On the back of a small robot a 105 g battery stands upright against a flat plate. This part carries its weight, and also the main switch and the fuse holder just below.

Datum: the plate's outer face, at the robot's middle, level with the underside of the battery's padding. Sizes in mm.
- Battery: 68 wide, standing from 5 to 24 off the plate. A strap holds it back.
- Plate: 2.3 holes 21 to each side, 8.5 below. Their screws are driven from behind the robot.
- Switch: snaps into a 19.2 by 12.9 cut-out, centred 21 to the left and 10.5 below. It needs 17.1 behind the panel's face, and its rocker stands 5.1 proud.
- Fuse holder: one M2 hole, 7 to the right and 11 below.
- A removable cover's outer face is 29 off the plate. The rocker must stay at least 1 inside it.
- 1,500 a year.

The shelf and the panel for the switch are one piece: 1 mm 5052-H32, laser cut with every opening, then bent. That suits 1,500 a year.

The switch settles the depth. With the panel's face 22.5 off the plate, the rocker ends at 27.6, which is 1.4 inside the cover. Behind the switch 5.4 remain, enough for the fixing screws' heads. The battery overhangs the panel by 1.5, which does no harm under a strap.

The top is 68 wide, like the battery. Two ears, 12 wide, bend down against the plate and take one M2 bolt each. The panel hangs in front of both bolts, so the driver needs a way through. On the left it passes the switch's cut-out before the switch goes in. On the right I add an 8 mm hole, used before the fuse holder covers it.

The battery's 1 N acts 14.5 from the plate, only 15 N mm, so the sheet needs no ribs.

The part in CadQuery (millimetres):

```python
"""Battery shelf. Origin on the top face, at the rear plate; y to the back, z down."""

import math
import cadquery as cq

SHEET = 1
BEND_R = 1
BEND = SHEET + BEND_R  # from the start of a square bend to the outer face beyond it
RELIEF_W = 1.2
RELIEF_DEEP = RELIEF_W / 2
CORNER_R = 1
M2_HOLE = 2.3
ACCESS_HOLE = 8
BOARD_Z = 62
BOARD_HOLES = [(x, y) for x in (-21, 21) for y in (-19.5, 19.5)]
BATTERY, BATTERY_Z = (68, 35, 19), 70.5
SHELF_W, SHELF_DEEP, APRON_H, EAR = 68, 22.5, 19.5, (12, 12.5)
SHELF_PAD = (66, 15.5, 2)
SHELF_Z = BATTERY_Z - BATTERY[1] / 2 - SHELF_PAD[2]
SWITCH_X = 21
SWITCH_Z = 40.5
SWITCH_CUT = (19.2, 12.9)
HOLDER = (22, 9, 12)
HOLDER_AT = (-22, 42.5)
HOLDER_LUG = (8, 7)
HOLDER_BOLT = (HOLDER_AT[0] + (HOLDER[0] + HOLDER_LUG[0]) / 2, HOLDER_AT[1] - (HOLDER[2] - HOLDER_LUG[1]) / 2)

BOARD_SCREWS = [(x, BOARD_Z + y) for x, y in BOARD_HOLES]
SHELF_SCREWS = [(x, z) for x, z in BOARD_SCREWS if z < SHELF_Z]

below = lambda z: SHELF_Z - z

# top and apron, bent from one strip
shelf = (
    cq.Workplane("YZ", origin=(-SHELF_W / 2, 0, 0))
    .moveTo(BEND, 0)
    .hLineTo(SHELF_DEEP - BEND)
    .tangentArcPoint((BEND, BEND))
    .vLineTo(APRON_H)
    .hLine(-SHEET)
    .vLineTo(BEND)
    .tangentArcPoint((-BEND_R, -BEND_R))
    .hLineTo(BEND)
    .close()
    .extrude(SHELF_W)
)
shelf = shelf.edges("|Z and <Y").fillet(CORNER_R)
shelf = shelf.edges("|Y and >Z").fillet(2 * CORNER_R)

# switch, screwdriver access and holder bolt in the apron
apron_cuts = (
    cq.Workplane("XZ", origin=(0, SHELF_DEEP, 0))
    .pushPoints([(-SWITCH_X, below(SWITCH_Z))])
    .rect(*SWITCH_CUT)
    .pushPoints([(-x, below(z)) for x, z in SHELF_SCREWS if x < 0])
    .circle(ACCESS_HOLE / 2)
    .pushPoints([(-HOLDER_BOLT[0], below(HOLDER_BOLT[1]))])
    .circle(M2_HOLE / 2)
    .extrude(SHEET)
)
shelf = shelf.cut(apron_cuts)

# bend reliefs beside the ears
relief_x = (EAR[0] + RELIEF_W) / 2
reliefs = (
    cq.Workplane("XY")
    .pushPoints([(x + side * relief_x, BEND) for x, z in SHELF_SCREWS for side in (-1, 1)])
    .circle(RELIEF_DEEP)
    .extrude(SHEET)
)
shelf = shelf.cut(reliefs)

# ears
bend_mid = BEND - BEND_R * math.sqrt(0.5)
for x, z in SHELF_SCREWS:
    ear = (
        cq.Workplane("YZ", origin=(x - EAR[0] / 2, 0, 0))
        .moveTo(0, EAR[1])
        .vLineTo(BEND)
        .tangentArcPoint((BEND, -BEND))
        .vLine(SHEET)
        .threePointArc((bend_mid, bend_mid), (SHEET, BEND))
        .vLineTo(EAR[1])
        .close()
        .extrude(EAR[0])
        .edges("|Y and >Z")
        .fillet(CORNER_R)
    )
    screw_hole = cq.Workplane("XZ").center(x, below(z)).circle(M2_HOLE / 2).extrude(-SHEET)
    shelf = shelf.union(ear.cut(screw_hole))

result = shelf
```
